Please design the plate that ties a guide column to two side gussets and sets the distance between them. Datum: the column's back face as x = 0, its middle plane as y = 0, its lower end as z = 0.

The column is 72 mm wide and 310 mm long. It has M5 threads, 11.5 mm deep, at y = ±31, z = 14, 106, 198, 278, and slip-fit 4 mm dowel holes 7 mm deep at y = −31, z = 34 and 258. The gussets have seats in the same plane x = 0, with shoulders that must stand 128 mm apart, and lips that reach back to x = −12. Their M5 threads, also 11.5 mm deep, are at y = ±58, z = 14, 106, 198, 290; the gussets end at z = 304.

Up to 1,200 N passes along z from column to gussets; it acts along the line x = 99, y = 0. Nothing may stand out behind x = −15. Keep it light. 300 a year.

Eight M5 screws take the load from the column and eight more pass it to the gussets, so each bears 150 N across. The 99 mm lever adds a moment of 119 N m, which pulls on the most loaded screws with about 130 N each and bends the plate, over the 27 mm between the screw rows, to less than 5 MPa. All this is small, so a plain rectangle of 6061-T6 does the job. It is milled to 12 × 128 × 304 mm.

The 128 mm width is the dimension that matters: the gussets' shoulders close on its two edges, and so the plate spaces them. At 12 mm thick it lies flush with the gussets' lips. That thickness also splits evenly: the screw heads sink 6 mm and disappear, and 6 mm of metal stays under them. An M5 × 16 screw then enters the threads by 10 mm of the 11.5 available.

Two 4 mm dowels, 224 mm apart, align the column. They are pressed into blind holes from the column's side, so they cannot work out through the back.

CAD program (build123d, mm):

```python
"""Back plate. Here x = 0 is its outer face; the column's back face, the brief's x = 0, lies at x = 12."""

from dataclasses import dataclass, replace
from build123d import *

RIGHT = (1, 0, 0)
LEFT = (-1, 0, 0)
HANGING = (Align.CENTER, Align.CENTER, Align.MAX)
CLEARANCE = {3: 3.4, 4: 4.5, 5: 5.5, 6: 6.6, 8: 9}
COUNTERBORE = {4: 7.5, 5: 9.5, 6: 11}
TOWER_BACK, TOWER_HALF, TOWER_TOP = -111, 68, 486
GUSSET_T, REBATE, BACK_T, BACK_Z = 16, 12, 12, 182
BACK_W, BACK_H = 2 * (TOWER_HALF - GUSSET_T + REBATE), TOWER_TOP - BACK_Z
COLUMN_W = 72
CHANNEL_W = 52
COLUMN_BACK = TOWER_BACK + BACK_T
BACK_AT = Vector(TOWER_BACK, 0, BACK_Z)


def back_screws(x, sides=(-1, 1)):
    return [(x, side * (BACK_W - REBATE) / 2, z) for side in sides for z in (196, 288, 380, 472)]


def column_screws(x):
    return [(x, side * (COLUMN_W + CHANNEL_W) / 4, z) for side in (-1, 1) for z in (196, 288, 380, 460)]


def column_dowels(x):
    return [(x, -(COLUMN_W + CHANNEL_W) / 4, z) for z in (216, 440)]


@dataclass(frozen=True)
class Holes:
    """Like holes: their mouths, the way that the mouths face, and their sizes."""
    name: str
    mouths: list
    way: tuple
    d: float
    depth: float
    through: bool = False
    thread: int = 0
    thread_depth: float = 0
    ream: float = 0
    ream_depth: float = 0
    counterbore: float = 0
    counterbore_depth: float = 0
    countersink: float = 0


def clearance(name, mouths, way, m, depth, sunk=0, countersink=0):
    return Holes(name, mouths, way, CLEARANCE[m], depth, True, counterbore=sunk and COUNTERBORE[m], counterbore_depth=sunk, countersink=countersink)


def reamed(name, mouths, way, d, depth, slip=False, pilot=1, tight=0.01, mouth=0):
    return Holes(name, mouths, way, d - 0.2, depth + pilot, ream=d + (0.02 if slip else -tight), ream_depth=depth, countersink=mouth or d + 0.8)


def own(origin, *sets):
    """Hole sets given in the product's frame, as the piece with that origin has them."""
    return [replace(holes, mouths=[Vector(mouth) - origin for mouth in holes.mouths]) for holes in sets]


BACK_HOLES = own(
    BACK_AT,
    clearance("frame screws", back_screws(TOWER_BACK) + column_screws(TOWER_BACK), LEFT, 5, BACK_T, sunk=BACK_T / 2),
    reamed("column dowels", column_dowels(COLUMN_BACK), RIGHT, 4, 6))


def facing(way, points):
    """Places at the points, with their z axes along the way."""
    return [Plane(Vector(point), z_dir=way).location for point in points]


def sink(d, depth, lead_in=0):
    """A flat-bottomed hole down from the current places."""
    Cylinder(d / 2, depth, align=HANGING, mode=Mode.SUBTRACT)
    if lead_in:
        Cone(d / 2, d / 2 + lead_in, lead_in, align=HANGING, mode=Mode.SUBTRACT)


def drill(sets):
    for holes in sets:
        with Locations(*facing(holes.way, holes.mouths)):
            for d, depth in ((holes.d, holes.depth), (holes.thread, holes.thread_depth), (holes.ream, holes.ream_depth), (holes.counterbore, holes.counterbore_depth)):
                if d:
                    sink(d, depth)
            if holes.countersink:
                Cone(holes.d / 4, holes.countersink / 2, holes.countersink / 2 - holes.d / 4, align=HANGING, mode=Mode.SUBTRACT)


with BuildPart() as part:
    Box(BACK_T, BACK_W, BACK_H, align=(Align.MIN, Align.CENTER, Align.MIN))
    drill(BACK_HOLES)

result = part.part
```
